In a toy's hand remote, two AAA cells lie side by side, head to tail. At one end a single contact must join the plus pole of one to the minus pole of the other. Currents are 60 mA pulses; 200,000 pieces a year.

- Cells: 10.3 mm in diameter, 10.8 mm apart, axes 5.15 mm above the bay's floor. The plus pole is 3.7 mm across.
- Minus side: a coil spring, 3.5 mm outside, is soldered to the contact and needs centring.
- Seat: an ABS slot 0.40 mm thick and 19.4 mm wide, open at the top and slightly narrower toward the floor. Room above the floor: 10.8 mm.
- Floor: 1.2 mm thick, with a hole 3.8 × 1.2 mm against the end wall, in the middle of the contact.

Children change the cells, so the contact must not lift out with them. It should push in by hand, without screws or glue.

A flat strip does the whole job, so I stamp it from 0.38 mm DC01 steel and nickel plate it, which keeps the contact faces from rusting and takes solder.

The plate is 18.7 mm wide and 10.4 mm high, with rounded corners. A barb on each edge brings it to 19.5 mm, a little more than the slot, so it bites into the plastic as it is pushed home.

Barbs alone could creep loose. A tag 3.2 mm wide therefore passes through the floor and is folded under it, with about 0.15 mm to spare. No cell can then drag the contact out.

Two dimples, 0.55 mm high, stand 10.8 mm apart, one for each cell. One bears on the plus pole; the other centres the spring for soldering. They lie 6.2 mm above the floor, about 1 mm over the cells' axes, which still lands the 1.5 mm tip on the 3.7 mm pole.

CAD program (CadQuery, mm):

```python
"""Remote bridge."""

import math
import cadquery as cq

AAA_PITCH = 10.8
CONTACT_T, CONTACT_W, CONTACT_H, CONTACT_CORNER, TAG_W, TAG_L, TAG_HOLE = 0.38, 8.6, 10.4, 0.6, 3.2, 5.2, 1.1
TAG_FOLD, TAG_FOLD_R = 0.95, 0.4  # from a contact's foot to where its tag is folded under the bay's floor
DIMPLE_D, DIMPLE_H, DIMPLE_UP, BARB, BARB_UP = 1.5, 0.55, 6.2, 0.4, 2.8


def both_sides(half):
    """A closed outline from its half on +x."""
    return half + [(-x, y) for x, y in half[::-1] if x]


TAG_BEND_L = math.pi / 2 * (TAG_FOLD_R + CONTACT_T / 2)


def barb(width):
    """The tooth on a contact's +x edge, which bites into the slot."""
    tip = width / 2 + 0.05
    return [(tip - BARB, BARB_UP - 1.6), (tip, BARB_UP), (tip - BARB, BARB_UP)]


def dimples(width):
    """One for each cell on a contact: the plus pole bears on it, or it centres the spring."""
    return [(x, DIMPLE_UP) for x in sorted({(width - CONTACT_W) / 2, (CONTACT_W - width) / 2})]


def contact_plate(width):
    """A cell contact without its tag; its foot lies along x."""
    tooth = barb(width)
    cone = cq.Solid.makeCone(DIMPLE_D / 2 + DIMPLE_H, DIMPLE_D / 2, DIMPLE_H)
    bumps = cq.Workplane("XY").pushPoints(dimples(width)).eachpoint(lambda loc: cone.moved(loc))
    return (
        cq.Workplane("XY")
        .center(0, CONTACT_H / 2)
        .rect(2 * tooth[0][0], CONTACT_H)
        .extrude(CONTACT_T)
        .edges("|Z")
        .fillet(CONTACT_CORNER)
        .union(cq.Workplane("XY").polyline(both_sides(tooth)).close().extrude(CONTACT_T))
        .union(bumps.translate((0, 0, CONTACT_T)))
        .cut(bumps)
    )


def folded_tag():
    """The tag, from under the plate's foot, round the fold and up to its rounded end."""
    fold_z = CONTACT_T + TAG_FOLD_R
    inner, outer = -TAG_FOLD - TAG_FOLD_R, -TAG_FOLD - fold_z
    top = fold_z + TAG_L - TAG_FOLD - TAG_BEND_L
    return (
        cq.Workplane("YZ")
        .moveTo(0.5, 0)
        .lineTo(-TAG_FOLD, 0)
        .tangentArcPoint((outer, fold_z), relative=False)
        .lineTo(outer, top)
        .lineTo(inner, top)
        .lineTo(inner, fold_z)
        .tangentArcPoint((-TAG_FOLD, CONTACT_T), relative=False)
        .lineTo(0.5, CONTACT_T)
        .close()
        .extrude(TAG_W / 2, both=True)
        .edges("|Y and >Z")
        .fillet(CONTACT_CORNER)
        .faces("<Y")
        .workplane(origin=(0, 0, top - TAG_W / 2))
        .hole(TAG_HOLE)
    )


width = AAA_PITCH + CONTACT_W

result = contact_plate(width).union(folded_tag())
```
